A small vacuum tank lies across the deck of a slab lifter, with one bracket at each end. The deck's side tubes run fore and aft.

1. Each bracket stands on top of a steel tube, 33 mm in diameter.
2. The tank's foot is flat, 25 mm along the tank and 44 mm fore and aft. It sits 62 mm above the tube's axis, centred 35 mm inboard of it, and is held by one M6 bolt.
3. On the right-hand side, the 3 mm top flange of a valve plate joins the bracket 25 mm in front of the bolt, flush with the seat.
4. The tank weighs about 2 kg. People will pull on it; allow 100 N down on each bracket.
5. Wet surroundings; 600 a year, one shape for both sides.

One bend is enough: an upright on the tube and a shelf folded inboard under the tank's foot. I cut it from 3 mm S235 sheet by laser, fold it and weld it to the deck. Bare S235 would rust in the wet, so it is painted together with the deck after welding.

The upright stands on the tube's crown, centred on its axis. It is 45.5 mm high, which brings the shelf's top to 62 mm. It tapers from 90 mm at the foot to 50 mm at the shelf. The wide foot gives a long weld, and 100 N at 35 mm bends the narrow top with only about 47 MPa.

The shelf is 50 mm wide, so the 44 mm foot lies fully on it and its front edge meets the valve plate. It reaches 66.5 mm from the upright's outer face, with a 6.6 mm hole at 36.5 mm. The part is symmetrical fore and aft, so it fits either side when turned round.

CAD program (CadQuery, mm):

```python
"""Tank bracket. The upright lies in XY, its foot on the X axis; the shelf folds toward +z."""

import math

import cadquery as cq

CLEAR = {3: 3.4, 4: 4.5, 6: 6.6, 10: 11, 12: 13.5}
DECK_X = 160
DECK_Z = 83
TUBE_D = 33
TUBE_TOP = DECK_Z + TUBE_D / 2
BRACKET_T = 3
TANK_FOOT_X = 125
SHELF_TOP, SHELF_IN, SHELF_W, SHELF_BASE = 145, 95, 50, 90


def flange(root_y, width, height, t):
    """A square bend of inner radius t and its leg. root_y lies on the sheet's outer face where the bend starts; height is outside."""
    c = math.sqrt(0.5)
    return (
        cq.Workplane("YZ", origin=(0, root_y, 0))
        .moveTo(0, 0)
        .threePointArc((2 * t * c, 2 * t * (1 - c)), (2 * t, 2 * t))
        .lineTo(2 * t, height)
        .lineTo(t, height)
        .lineTo(t, 2 * t)
        .threePointArc((t * c, 2 * t - t * c), (0, t))
        .close()
        .extrude(width / 2, both=True)
    )


BRACKET_H, BRACKET_REACH = SHELF_TOP - TUBE_TOP, DECK_X + BRACKET_T / 2 - SHELF_IN
BRACKET_HOLE = DECK_X + BRACKET_T / 2 - TANK_FOOT_X

straight = BRACKET_H - 2 * BRACKET_T
upright = (
    cq.Workplane("XY")
    .polyline([(-SHELF_BASE / 2, 0), (SHELF_BASE / 2, 0), (SHELF_W / 2, straight), (-SHELF_W / 2, straight)])
    .close()
    .extrude(BRACKET_T)
)
bore = (
    cq.Workplane("XZ", origin=(0, BRACKET_H, BRACKET_HOLE))
    .circle(CLEAR[6] / 2)
    .extrude(BRACKET_T)
)

result = upright.union(flange(straight, SHELF_W, BRACKET_REACH, BRACKET_T)).cut(bore)
```
